A latch hook on a pipe vise swings on this pin, between two cast ears. Take the inner face of the rear ear as zero, forward positive. The rear ear runs from −7.5 to 0 and has an 8.2 mm hole. The hook, 14.5 mm thick with a 12.5 mm hole, hangs between 0 and 16. The front ear runs from 16 to 23.5 and has a 12.2 mm hole.

When the vise is tight the hook pulls on the pin with 4.6 kN, midway between the ears. When it is slack the hook must swing freely under its own weight, so nothing may pinch the ears together. The pin goes in from the front and stays for the life of the vise, through vibration, rain and rough handling. Both sides can be reached at assembly. We build 3,000 a year.

The different hole sizes suggest a shoulder rivet. A 12 mm body carries the hook, and its shoulder seats on the rear ear's inner face. An 8 mm tail passes through that ear. Its hollow end is rolled over into a rim 11.5 mm across, which can't come back through the 8.2 mm hole. The rolling force goes from rim to shoulder through the rear ear alone, so the gap for the hook keeps its width.

The body is 24 mm long, which leaves 0.5 mm under the domed 18 mm head. Head and ears therefore don't pinch either.

Each ear takes half the pull. The tail is the weakest place: 2,300 N / 50 mm² = 46 MPa in shear, and up to 2,300 N × 3.75 mm / 50 mm³ = 172 MPa in bending. Soft S235, which the rolled rim needs, still carries that. The pin is turned from bar and its head painted.

The model, in CadQuery:

```python
"""Hook pin. Its shoulder seats on the inside of the rear ear, so that rolling the tail over squeezes neither the ears nor the hook."""

import math

import cadquery as cq

SLOT_WIDTH = 16
EAR_THICK = 31
PIN_HEAD = (18, 6)
PIN_D, PIN_SHOULDER, PIN_TAIL, PIN_BORE, PIN_BORE_DEPTH, PIN_RIM = 12, 24, 8, 5.5, 2, (11.5, 1.3)  # a shoulder rivet with a hollow tail


def hook_pin(rim, height):
    """z = 0 at the shoulder; the tail ends in a rim of that diameter and height."""
    ear, (head, dome) = (SLOT_WIDTH - EAR_THICK) / 2, PIN_HEAD
    top = PIN_SHOULDER + dome
    radius = ((head / 2) ** 2 + dome**2) / (2 * dome)
    half_angle = math.atan2(dome, head / 2)
    arc_middle = (radius * math.sin(half_angle), top - radius * (1 - math.cos(half_angle)))

    pin = (
        cq.Workplane("XZ")
        .polyline([(head / 2, PIN_SHOULDER), (PIN_D / 2, PIN_SHOULDER), (PIN_D / 2, 0), (PIN_TAIL / 2, 0), (PIN_TAIL / 2, ear), (0, ear), (0, top)])
        .threePointArc(arc_middle, (head / 2, PIN_SHOULDER))
        .close()
        .revolve(360, (0, 0), (0, 1))
    )
    tail_rim = cq.Workplane("XY", origin=(0, 0, ear - height)).circle(rim / 2).extrude(height)
    bore = cq.Workplane("XY", origin=(0, 0, ear - height)).circle(PIN_BORE / 2).extrude(height + PIN_BORE_DEPTH)
    return pin.union(tail_rim).cut(bore)


result = hook_pin(*PIN_RIM)
```
